To close a tool clamp on a vehicle, the driver swings a bolt up into a forked strap and tightens a wing nut by hand. Design the bolt. Distances are from its pivot axis.

- Pivot: 5 mm pin, crossing a slot 4.5 mm wide between two curls of 10 mm outside diameter. The slot is open to 8 mm behind the pin.
- Swing: a little over 100°, without binding.
- Fork: 10 mm slot. The washer's seat lies anywhere from 7.5 mm, with the clamp empty, to 28 mm; there the nut must rise 4.5 mm more to swing clear, still fully on its thread.
- Washer 2 mm thick; self-locking nut M8 × 1.25, 8 mm high.
- Pull: 500 N in normal use, 875 N from strong fingers.
- Mud and salt. Quantity: 50,000 a year.

Reach sets the length. The highest seat, the release lift, washer and nut add up to 28 + 4.5 + 2 + 8 = 42.5 mm, so the bolt ends 45 mm from the pivot. At the other extreme the nut starts at 9.5 mm, so the thread runs down to 8 mm.

The eye is 3.6 mm thick to turn freely in the 4.5 mm slot. It is 13 mm across, which clears the slot's back by 1.5 mm and leaves 3.8 mm of metal round the 5.4 mm hole. Its flats run to 6.5 mm, so the thicker shank begins outside the curls' 5 mm radius.

Strength is no issue: 875 N on the 27 mm² of metal beside the eye's hole is about 32 MPa. Hardening serves the thread, which is used dirty.

At this volume the bolt is headed from 23MnB4 wire. The 7.1 mm shank is close to the pitch diameter, ready for thread rolling. The hole is drilled in a jig, and the bolt is quenched, tempered and zinc plated.

The part in FreeCAD (millimetres):

```python
"""Swing bolt."""

import FreeCAD as App
import Part
from FreeCAD import Vector

PIN_D = 5
PIN_PLAY = 0.4
LOOSE_R = (PIN_D + PIN_PLAY) / 2
THREAD_D = 8
THREAD_L = 37  # it runs on close to the eye, so that the nut can clamp the fork on the curls
BOLT_D, BOLT_L, BOLT_CHAMFER = 7.1, 45, 0.8
EYE_D, EYE_T = 13, 3.6
EYE_FLAT = 6.5  # the flats end in a square shoulder

bolt = Part.makeSphere(EYE_D / 2)
bolt = bolt.fuse(Part.makeCylinder(BOLT_D / 2, BOLT_L))

# thread
thread = Part.makeCylinder(THREAD_D / 2, THREAD_L, Vector(0, 0, BOLT_L - THREAD_L))
bolt = bolt.fuse(thread).removeSplitter()
top_edges = [e for e in bolt.Edges if e.CenterOfMass.z > BOLT_L - 0.01]
bolt = bolt.makeChamfer(BOLT_CHAMFER, top_edges)

# flat eye
flats = [
    Part.makeBox(EYE_D, EYE_D, 2 * EYE_FLAT, Vector(x, -EYE_D / 2, -EYE_FLAT))
    for x in (-EYE_T / 2 - EYE_D, EYE_T / 2)
]
pin_hole = Part.makeCylinder(LOOSE_R, 2 * EYE_D, Vector(-EYE_D, 0, 0), Vector(1, 0, 0))
for flat in flats:
    bolt = bolt.cut(flat)
bolt = bolt.cut(pin_hole)

result = bolt.removeSplitter()
Part.show(result)
```
